Design the finger for a two-jaw gripper on a 20 kg robot. Two identical ones face each other, so 2,000 a year.

Datum is the gripper's centre line with the jaws open, x outward, z = 0 at the jaw's underside. The steel jaw is 15 mm wide and spans x 12 to 60, with M6 threads 10 mm deep at x 35 and 50. Each jaw closes by 10 mm; the two share a closing force of 660 N.

The fingers pick up blocks 30 to 40 mm wide from above, by their tips. They also carry 65 mm round billets lying level across the gripper; the robot moves in along the billet from its free end. A billet's weight must not hang on friction alone. Work is dry, and the screws must be reachable from below.

Two jobs give two grips. The flat tips stand at x 22, so they close from 44 to 24 mm and cover the blocks. Above them a V, about 93° wide, takes the billet after 5 mm of closing, and its lower flank lies under the billet and carries it.

Each finger is 20 mm wide and 86 mm long. Two M6 screws clamp through 12 mm of metal; their 11 mm counterbores run down to the tip, so a key reaches them. At the root of the V that leaves 14.5 mm solid behind the outer bore. With 330 N at the tip, 29.5 mm below, the stress is 9,700 / (20 x 14.5² / 6) = 14 MPa, low for 6061.

The screw holes are drilled in the whole block, before the profile is milled, so the drill never enters a slope. A 5 mm cross hole lies between the screws. The aluminium is left bare.

CAD program (CadQuery, mm):

```python
"""Finger."""

import cadquery as cq

CLEAR = {3: 3.4, 4: 4.5, 5: 5.5, 6: 6.6, 8: 9, 10: 11, 12: 14}
COUNTERBORE = {4: 8, 5: 10, 6: 11, 8: 15, 10: 17}
JAW_HOLES = [(35, 0), (50, 0)]
FINGER_WIDTH, FINGER_FLOOR, FINGER_CROSS_D, FINGER_CROSS = 20, 12, 5, [(42.5, -6)]
FINGER_SIDE = [(24, 0, 0), (24, -24, 0), (50, -54, 9), (22, -81, 0), (22, -86, 0), (62, -86, 0), (70, -62, 60), (70, -8, 10), (62, 0, 0)]
SIDE = cq.Workplane("XZ")  # sketches as x, z

finger = SIDE.polyline([c[:2] for c in FINGER_SIDE]).close().extrude(FINGER_WIDTH / 2, both=True)
for u, v, r in FINGER_SIDE:
    if r:
        finger = finger.edges(cq.selectors.NearestToPointSelector((u, 0, v))).fillet(r)

finger = (
    finger
    .copyWorkplane(cq.Workplane("XY"))
    .pushPoints(JAW_HOLES)
    .hole(CLEAR[6])
    .copyWorkplane(SIDE.workplane(offset=FINGER_WIDTH / 2))
    .pushPoints(FINGER_CROSS)
    .hole(FINGER_CROSS_D)
    .copyWorkplane(cq.Workplane("XY", origin=(0, 0, -FINGER_FLOOR)))
    .pushPoints(JAW_HOLES)
    .hole(COUNTERBORE[6])
)

result = finger
```
